- Holds a spring-loaded ultrasonic probe up off the plate while the scanner is moved.
- Datum: a fixed pivot stud, 4.2 mm across, on the flat side of the probe's post. Between post and stud head there is 2.2 mm, shared with a 0.5 mm wave washer.
- A fixed 2 mm stop pin stands 12 mm above the pivot.
- The probe's catch pin has a 3 mm neck and a wider head. Held up, it sits 40 mm below the pivot and 2 mm behind it.
- Load: 17 N downward on that pin. It must not shake open.
- When open, it has to let the pin travel past. If left shut by mistake, a rising pin must push it aside.
- Worked by one finger, wet; 800 a year.

All the work happens in one plane, so this is a flat hook, laser-cut from 1.5 mm 304 strip. That thickness, with the wave washer, fits under the stud's head.

The pivot hole is 4.5 mm. Above it, an arc slot over the 2 mm stop pin limits the swing to 7°. At the hook that is 5 mm, enough to clear the 3 mm pin.

The seat lies 41.5 mm below the pivot, so it carries the pin's centre at 40 mm. As the pin hangs 2 mm behind the pivot, its load pulls the hook shut. Under the seat a 45° ramp lets a rising pin push the hook open.

A tab 6 mm high reaches 12 mm behind the pivot for the finger.

The narrowest strip beside the pin is 3.5 mm wide, its middle 3.45 mm off the load line. Bending and pull together give about 22 MPa at 17 N.

The part in CadQuery (millimetres):

```python
"""Latch. Hangs from its stud and hooks under the probe's catch pin.

The pivot is the origin; x points behind it and y up. In the names below these two are Y and Z."""

import math
import cadquery as cq

LASER_PLAY = 0.3  # a laser-cut hole is so much wider than its shaft, and a slot so much on each side
LIFT_UP = 16
CATCH_Y = 5.5
CATCH_Z = -44
CATCH_NECK = (3, 2.8)
LATCH_Y, LATCH_Z, LATCH_T, LATCH_OPEN = 3.5, 11.5, 1.5, 7  # the pivot lies ahead of the catch pin, so the load draws the hook shut
LATCH_HUB_R = 4.5
LATCH_END_R = 3.5
LATCH_PIN = 2
LATCH_PIN_R = 12
LATCH_W, LATCH_BACK, LATCH_KNEE, LATCH_THROAT, LATCH_TOE, LATCH_TAB = 5, 2, -23, 0.2, 0.8, (12, 6)
LATCH_LIFT = LIFT_UP - 0.5  # the probe hangs so high on its latch, 0.5 below the top of its travel
STUD_SHOULDER = (4.2, 2.2)


def sin(degrees):
    return math.sin(math.radians(degrees))


def cos(degrees):
    return math.cos(math.radians(degrees))


def polar(centre, radius, degrees):
    return centre[0] + radius * cos(degrees), centre[1] + radius * sin(degrees)


LATCH_L = LATCH_Z - CATCH_Z - LATCH_LIFT


def arc_slot(centre, radius, start, end, width):
    r = width / 2
    middle = (start + end) / 2
    return (
        cq.Workplane("XY")
        .moveTo(*polar(centre, radius + r, start))
        .threePointArc(polar(centre, radius + r, middle), polar(centre, radius + r, end))
        .threePointArc(polar(polar(centre, radius, end), r, end + 90), polar(centre, radius - r, end))
        .threePointArc(polar(centre, radius - r, middle), polar(centre, radius - r, start))
        .threePointArc(polar(polar(centre, radius, start), r, start - 90), polar(centre, radius + r, start))
        .close()
    )


def stop_slot(radius, start, end, pin):
    """A laser-cut arc about the origin: wide enough to clear its pin, which meets its ends at these angles."""
    short = math.degrees(LASER_PLAY / radius)
    return arc_slot((0, 0), radius, start + short, end - short, pin + 2 * LASER_PLAY)


def lever_outline(a, a_radius, b, b_radius):
    """Two circles and the tangents between them."""
    way = math.degrees(math.atan2(b[1] - a[1], b[0] - a[0]))
    spread = math.degrees(math.acos((a_radius - b_radius) / math.dist(a, b)))
    return (
        cq.Workplane("XY")
        .moveTo(*polar(a, a_radius, way - spread))
        .lineTo(*polar(b, b_radius, way - spread))
        .threePointArc(polar(b, b_radius, way), polar(b, b_radius, way + spread))
        .lineTo(*polar(a, a_radius, way + spread))
        .threePointArc(polar(a, a_radius, way + 180), polar(a, a_radius, way - spread))
        .close()
    )


pin, (tab, tab_h) = CATCH_NECK[0] / 2, LATCH_TAB
throat, seat = CATCH_Y - LATCH_Y + pin + LATCH_THROAT, -LATCH_L - pin
roof, heel = seat + 2 * LATCH_W, seat - LATCH_TOE - LATCH_W
hook = [(LATCH_BACK - LATCH_W, 0), (LATCH_BACK - LATCH_W, LATCH_KNEE - 2), (throat, roof - 3), (throat, seat), (0, seat), (0, seat - LATCH_TOE), (LATCH_W, heel),
        (throat + LATCH_END_R, heel), (throat + LATCH_END_R, roof - tab_h), (tab, roof - tab_h), (tab, roof), (throat + LATCH_END_R, roof), (LATCH_BACK, LATCH_KNEE), (LATCH_BACK, 0)]

# the corners of the hook's back and its tab are rounded
latch = (
    cq.Workplane("XY")
    .polyline(hook)
    .close()
    .extrude(LATCH_T)
    .edges("|Z")
    .filter(lambda e: e.Center().x > throat + LATCH_END_R - 0.1)
    .fillet(1.5)
)
lever = lever_outline((0, 0), LATCH_HUB_R, polar((0, 0), LATCH_PIN_R, 90 - LATCH_OPEN / 2), LATCH_END_R)
latch = (
    latch.union(lever.extrude(LATCH_T))
    .cut(cq.Workplane("XY").circle((STUD_SHOULDER[0] + LASER_PLAY) / 2).extrude(LATCH_T))
    .cut(stop_slot(LATCH_PIN_R, 90 - LATCH_OPEN, 90, LATCH_PIN).extrude(LATCH_T))
)

result = latch
```
